A recoil spring inside a rectangular tube needs something to push against. Two cross pins, one above and one below the spring's axis, are to hold its seat.

From the spring's axis: the pins' centres are 18 mm up and 18 mm down. The seat is a flat disc of 52 mm diameter. From its back a round stem of 23.5 mm sticks out between the pins and centres the seat. The tube is 60 mm wide outside, with 2 mm walls. A plate is welded to one outer face right beside the pins, so nothing may stand proud.

At full stroke the spring pushes with 6 kN, shared by both pins. Four pins go into each vehicle, 400 a year.

Each pin takes 3 kN. The disc touches it over a chord of 37.5 mm, and the walls hold it 58 mm apart, middle to middle. The moment is 3,000 x (58/4 - 37.5/8) = 29 Nm.

The stem allows a radius of 6.25 mm at most, so I take 12 mm round bar, which leaves 0.25 mm beside the stem. Its 170 mm³ bring the stress to 173 MPa, half the yield of S355, without counting on the stiffness of the welds.

The pin is sawn to 60 mm, flush with both outer faces, and welded in both walls. Plain bar is enough: the seat only presses on it, so it needs no turning, shoulder or thread.

The part in build123d (millimetres):

```python
"""Seat pin."""

"""A sawn length of round bar along z, with square ends and no holes. The origin is the middle of one end, flush with the tube's outer face; the spring's axis passes 18 mm beside the pin's own, at z = 30."""

import math
from build123d import *

CORNER = (Align.MIN, Align.MIN)
BEAM_TUBE = {"type": "box", "w": 60, "h": 120, "wall": 2, "r": 4}
PIN_BAR = {"type": "round", "d": 12}
section = PIN_BAR
length = BEAM_TUBE["w"]
start = 0
end = 0
holes = ()

kind, over = section["type"], 60
with BuildPart() as part:
    with BuildSketch(Plane.XY.offset(-over)):
        if kind == "box":
            RectangleRounded(section["w"], section["h"], section["r"])
            offset(amount=-section["wall"], mode=Mode.SUBTRACT)
        elif kind == "angle":
            Rectangle(section["w"], section["h"], align=CORNER)
            with Locations((section["wall"], section["wall"])):
                Rectangle(section["w"], section["h"], align=CORNER, mode=Mode.SUBTRACT)
        elif kind == "rect":
            Rectangle(section["w"], section["h"])
        else:
            Circle(section["d"] / 2)
            if kind == "tube":
                Circle(section["d"] / 2 - section["wall"], mode=Mode.SUBTRACT)
    extrude(amount=length + 2 * over)
    split(bisect_by=Plane((0, 0, 0), z_dir=(-math.tan(math.radians(start)), 0, 1)), keep=Keep.TOP)
    split(bisect_by=Plane((0, 0, length), z_dir=(-math.tan(math.radians(end)), 0, 1)), keep=Keep.BOTTOM)
    for z, d, way, *aside in holes:
        with BuildSketch(Plane((0, sum(aside), z), z_dir=(1, 0, 0) if way == "x" else (0, 1, 0))):
            Circle(d / 2)
        extrude(amount=over, both=way != "+y", mode=Mode.SUBTRACT)

result = part.part
```
